Male centre contact for an N plug, 50,000 a year. All distances run back from the connector's reference plane.

The standard sets the contact at 1.613 to 1.676 mm diameter and its shoulder at 5.71 to 5.84 mm. The tip must stay behind the plane. From the shoulder back, the contact is the inner conductor of a 50 ohm air line whose bore is 7.0 mm.

It ends against a PTFE bead at 15.9 mm. Through the bead comes a brass spigot, 1.95 mm across, standing 2.5 mm forward of the bead's face. The two are joined by solder, and the joint has to be filled and vented once the parts are together.

It enters a sprung socket many times, so the surface must not oxidise or wear through. Steady feed 2 A; surges to 10 kA, 8/20 microseconds.

The mating socket does the springing, so this contact only has to be stiff, smooth and easy to solder. That suits free-cutting brass, turned from small bar and gold plated.

It is 15.5 mm long, which puts the tip 0.4 mm behind the reference plane. The front is 1.65 mm across, with a 1.8 mm taper down to 0.5 mm that finds the socket's mouth. The shoulder falls at 5.78 mm, mid-tolerance.

Behind it the body is 3.08 mm: 60 × ln(7/3.08) = 49 ohms. Its flat rear face meets the bead.

A cup of 2.0 mm, drilled 3 mm deep at full width, takes the spigot with 0.025 mm a side for solder and 0.5 mm to spare at the end. A 0.8 mm cross hole, 2 mm from the rear, feeds the solder in and lets the air out.

The model, in OpenSCAD:

```openscad
// Pin. z runs back from its tip, which lies 0.4 mm behind the reference plane.

$fn = 96;

CONTACT_D = 3.08;
SLEEVE_BACK = 1.1;
PIN_D = 1.65;
PIN_TIP_D = 0.5;
PIN_TAPER = 1.8;
PIN_BACK = 0.4;  // behind the reference plane
PIN_SHOULDER = 5.78;
BARREL_AT = 24;
ROD_L = 28;
BEAD_L = 4;
SOLDER_D = 2;
PIN_CUP = 3;
FEED_D = 0.8;  // cross hole that feeds and vents a solder cup
FEED_AT = 2;
PORT_AT = 11;
PORT_Y = BARREL_AT + PORT_AT;
FRONT_STEP_Y = PORT_Y - ROD_L / 2 - BEAD_L;
PIN_L = FRONT_STEP_Y - SLEEVE_BACK - PIN_BACK;
eps = 0.01;

// Length of a drill's point.
function cone(d, angle = 118) = d / 2 / tan(angle / 2);

PIN_OUTSIDE = [
    [PIN_TIP_D, 0],
    [PIN_D, PIN_TAPER],
    [PIN_D, PIN_SHOULDER - PIN_BACK],
    [CONTACT_D, PIN_SHOULDER - PIN_BACK],
    [CONTACT_D, PIN_L]
];

floor = PIN_L - PIN_CUP;

// The solder cup, from its rim down to the axis.
PIN_INSIDE = [
    [SOLDER_D, PIN_L],
    [SOLDER_D, floor],
    [0, floor - cone(SOLDER_D)],
    [0, 0]
];

// An outline of [diameter, z] points revolved about z.
module turned(outline) {
    rotate_extrude()
        polygon([for (p = outline) [p[0] / 2, p[1]]]);
}

module pin() {
    difference() {
        turned(concat(PIN_OUTSIDE, PIN_INSIDE));
        translate([0, 0, PIN_L - FEED_AT])
            rotate([-90, 0, 0])
                cylinder(d = FEED_D, h = CONTACT_D / 2 + eps);
    }
}

pin();
```
